Between the brush motor and the brush roller of a vacuum robot sits one intermediate wheel: belt in, gear out. It spins at 2,100 rpm on a fixed 3 mm steel pin and passes 0.114 N m if the roller jams.

Zero is the inner thrust face; the outer one is at 10.7 mm. The belt is GT2, 2 mm pitch, 116 mm long and 4 mm wide, and runs between 5.8 and 10 mm. It comes from a 16-tooth motor pulley 25.2 mm away, on fixed centres. That pulley has a flange only on the belt's outer side.

The roller's nylon gear lies between 0.2 and 4.3 mm, 11.55 mm from your axis: module 0.7, 21 teeth, 20 degrees, shifted -0.3. The housing wall is at a radius of 16 mm. Dust gets in. We build 50,000 a year.

Belt length and centres allow one size: 46 teeth, for 2.9 to 1. On the gear side, 11.55 mm at module 0.7 makes 33 teeth in all, so mine has 12, shifted +0.3 against undercutting.

Acetal runs well on a steel pin and against nylon, and moulding makes both sets of teeth in one piece, in line with each other. If the roller jams, the gear tooth carries 0.114 N m / 4.2 mm = 27 N, about 32 MPa at its root. In normal running it is a quarter of that.

The motor pulley guards the belt's outer side, so I need only one flange, on the inner side. At 30.6 mm across it stays inside the housing. It clears the roller's gear by 0.5 mm midway in the end play, and by 0.3 mm when the pulley runs against the inner thrust face.

The pulley is hollowed 3.7 mm deep from its outer face, which leaves a 2 mm web. The 3.2 mm bore has a lead-in, and the overall length of 10.3 mm leaves 0.4 mm of end play.

The part in CadQuery (millimetres):

```python
"""Idler pulley. z points outward, and the brief's zero, the inner thrust face, is at z = 2.8. The part is drawn midway in its end play."""

import math
import cadquery as cq


def polar(r, angle):
    return r * math.cos(math.radians(angle)), r * math.sin(math.radians(angle))


DRAFT = 0.6
SHIFT = 0.3
ROLLER_STAGE = (0.7, 12)
PULLEY_TEETH = 46
BELT_PITCH = 2
BELT_DEPTH = 14.5
PULLEY_R = PULLEY_TEETH * BELT_PITCH / math.pi / 2 - 0.25


def teeth(plane, module, count, shift):
    """An involute gear of 20 degrees with a tooth on +x, thinned for moulded backlash."""
    pitch, pressure = module * count / 2, math.radians(20)
    base, root, tip = pitch * math.cos(pressure), pitch + module * (shift - 1.25), pitch + module * (shift + 1)
    involute = lambda a: math.tan(a) - a
    half = lambda r: math.degrees((math.pi / 2 + 2 * shift * math.tan(pressure) - 0.09) / count + involute(pressure) - involute(math.acos(min(base / r, 1))))
    middle = (base + tip) / 2
    outline = plane.moveTo(*polar(root, -half(base)))
    for k in range(count):
        at, following = 360 * k / count, 360 * (k + 1) / count
        outline = (
            outline.lineTo(*polar(base, at - half(base)))
            .threePointArc(polar(middle, at - half(middle)), polar(tip, at - half(tip)))
            .lineTo(*polar(tip, at + half(tip)))
            .threePointArc(polar(middle, at + half(middle)), polar(base, at + half(base)))
            .lineTo(*polar(root, at + half(base)))
            .lineTo(*polar(root, following - half(base)))
        )
    return outline.close()


BELT_Z = (8.6, 12.8)
RIM_Z = BELT_Z[0] - 0.1
TOP_Z = BELT_DEPTH - 1.2

gear = teeth(cq.Workplane("XY", origin=(0, 0, 3)), *ROLLER_STAGE, SHIFT).extrude(7.6 - 3)
flange = cq.Workplane("XY", origin=(0, 0, 7.6)).circle(PULLEY_R + 0.9).extrude(RIM_Z - 7.6)

# GT2 pulley: a round groove, 0.75 deep, at each pitch.
rim = (
    cq.Workplane("XY", origin=(0, 0, RIM_Z))
    .circle(PULLEY_R)
    .extrude(TOP_Z - RIM_Z)
    .polarArray(PULLEY_R + 0.4, 0, 360, PULLEY_TEETH)
    .slot2D(1.2 + 1.1, 1.1)
    .cutBlind(TOP_Z - RIM_Z)
)

# The ring pocket, its sides leaning in on the way down by the draft.
lean = (TOP_Z - 9.6) * math.tan(math.radians(DRAFT))
pocket = (
    cq.Workplane("XZ")
    .polyline([
        (3.5, TOP_Z),
        (PULLEY_R - 2.5, TOP_Z),
        (PULLEY_R - 2.5 - lean, 9.6),
        (3.5 + lean, 9.6),
    ])
    .close()
    .revolve(360, (0, 0), (0, 1))
)

# The bore, with a lead-in chamfer at its mouth.
lead = 0.3
bore = (
    cq.Workplane("XZ")
    .polyline([
        (0, 3),
        (1.6 + lead * math.tan(math.radians(40)), 3),
        (1.6, 3 + lead),
        (1.6, 20),
        (0, 20),
    ])
    .close()
    .revolve(360, (0, 0), (0, 1))
)

result = gear.union(flange).union(rim).cut(pocket).cut(bore)
```
